On the end of a valve's drive pinion, this part shows from outside where the gate stands and works the "closed" and "open" microswitches. Heights count from the pinion's end, which is 24 mm across and has two M5 holes 7 mm either side of centre, in line with the gate's arm; closed, the arm points to 150.8°, and it turns 74.5° clockwise to open. The switch buttons, at 30° and 68° and 7.8 mm below, have free tips at 17.8 mm radius and must be pushed out to 18.5 mm at their end of travel only; the switches' bodies begin at 19.5 mm radius and reach up to 5.2 mm below; the pocket's floor is 11 mm below. The lid has a 42.6 mm window, its top 5 mm above, and a recess down to 2.7 mm, of 26.5 mm radius, reaching 27° past both ends of travel. Expect 50 cycles a day for ten years at 80 °C, ungreased; 200 a year.

Acetal slides on the switch buttons without grease, and black plate needs no coating. The disc is milled, cam side first.

The cam's low part has 17.5 mm radius and clears a free button by 0.3 mm. The high part has 18.5 mm. Ramps of 6° join them and reach full height at closed and open, so each switch answers only near its own end.

The low part spans about 100°, more than the 38° between the switches. The disc can therefore drop in past both buttons and then be turned to its screws.

A socket 24.1 mm wide and 10 mm deep centres it on the pinion. The 5 mm above it takes two countersunk M5 screws, and the top lies level with the lid.

A tab 17 mm wide and 2 mm thick points along the gate's arm. The two screws alone would allow it half a turn wrong, but then the tab lands on the lid.

The model, in FreeCAD:

```python
"""Position disc: z = 0 is its cam side, 10 mm below the pinion's end, and x points along the tab.

BOX_H, QUILL_END and SWITCH_Z count from the foot of the gear housing.
"""

from math import asin, atan2, cos, degrees, radians, sin

import FreeCAD as App
import Part
from FreeCAD import Vector


def polar(r, angle, centre=(0, 0)):
    return Vector(centre[0] + r * cos(radians(angle)), centre[1] + r * sin(radians(angle)), 0)


def ring_of(r, count, start=0):
    return [polar(r, start + i * 360 / count) for i in range(count)]


PIVOT = (-183, -245)
ARM_ANGLE = degrees(atan2(-PIVOT[1], -PIVOT[0]))
SWING = 74.5
DRIVE_ANGLE = 24
KEY = 180 + DRIVE_ANGLE - ARM_ANGLE  # the way the arm points
BOX_H = 67
LID_T = 4
DISC_R, TAB_R, TAB_W, TAB_T, DISC_SCREWS = 21, 26, 17, 2, 7
QUILL_END = 66
SWITCH_Z = 55
SWITCH_ANGLES = (30, 68)
CAM_R = (17.5, 18.5)
CAM_RAMP = 6
Z = Vector(0, 0, 1)


def level(z, points):
    return [Vector(p.x, p.y, z) for p in points]


def arc(r, start, end):
    return Part.Arc(polar(r, start), polar(r, (start + end) / 2), polar(r, end)).toShape()


def line(a, b):
    return Part.LineSegment(a, b).toShape()


def drill(part, points, way, *steps, sink=0):
    """Holes in the part; each step is a diameter and its depth, sink a countersink."""
    for p in points:
        for d, depth in steps:
            part = part.cut(Part.makeCylinder(d / 2, depth, p, way))
        if sink:
            part = part.cut(Part.makeCone(sink / 2, 0.5, sink / 2 - 0.5, p, way))
    return part


def slab(outline, z0, z1):
    return Part.Face(outline).extrude(Z * (z1 - z0)).translated(Z * z0)


DISC_Z = SWITCH_Z + 1
DISC_T, CAM_T, DISC_SEAT = BOX_H + LID_T - DISC_Z, 7, (24.1, QUILL_END - DISC_Z)


def cam_outline():  # low between the two places that press the closed and the open switch
    start, end = SWITCH_ANGLES[0] - KEY, SWITCH_ANGLES[1] + SWING - KEY
    low, high = CAM_R
    return Part.Wire([
        arc(low, start + CAM_RAMP, end - CAM_RAMP),
        line(polar(low, end - CAM_RAMP), polar(high, end)),
        arc(high, end, 360 + start),
        line(polar(high, start), polar(low, start + CAM_RAMP)),
    ])


def pointer_outline():
    side, r = TAB_W / 2, 3.2
    tip = degrees(asin(side / TAB_R))
    root = degrees(asin((side + r) / (DISC_R + r)))
    centre = polar(DISC_R + r, root)  # of the fillet between disc and tab

    disc_end = polar(DISC_R, root)
    middle = polar(r, 225 + root / 2, (centre.x, centre.y))
    tab_end = Vector(centre.x, side, 0)

    def below(p):
        return Vector(p.x, -p.y, 0)

    return Part.Wire([
        arc(DISC_R, root, 360 - root),
        Part.Arc(below(disc_end), below(middle), below(tab_end)).toShape(),
        line(below(tab_end), polar(TAB_R, -tip)),
        arc(TAB_R, -tip, tip),
        line(polar(TAB_R, tip), tab_end),
        Part.Arc(tab_end, middle, disc_end).toShape(),
    ])


disc = slab(cam_outline(), 0, CAM_T)
disc = disc.fuse(Part.makeCylinder(DISC_R, DISC_T - CAM_T, Vector(0, 0, CAM_T)))
disc = disc.fuse(slab(pointer_outline(), DISC_T - TAB_T, DISC_T)).removeSplitter()
disc = drill(disc, [Vector(0, 0, 0)], Z, DISC_SEAT)
disc = drill(disc, level(DISC_T, ring_of(DISC_SCREWS, 2)), -Z, (5.5, DISC_T), sink=11.2)

result = disc.removeSplitter()
Part.show(result)
```
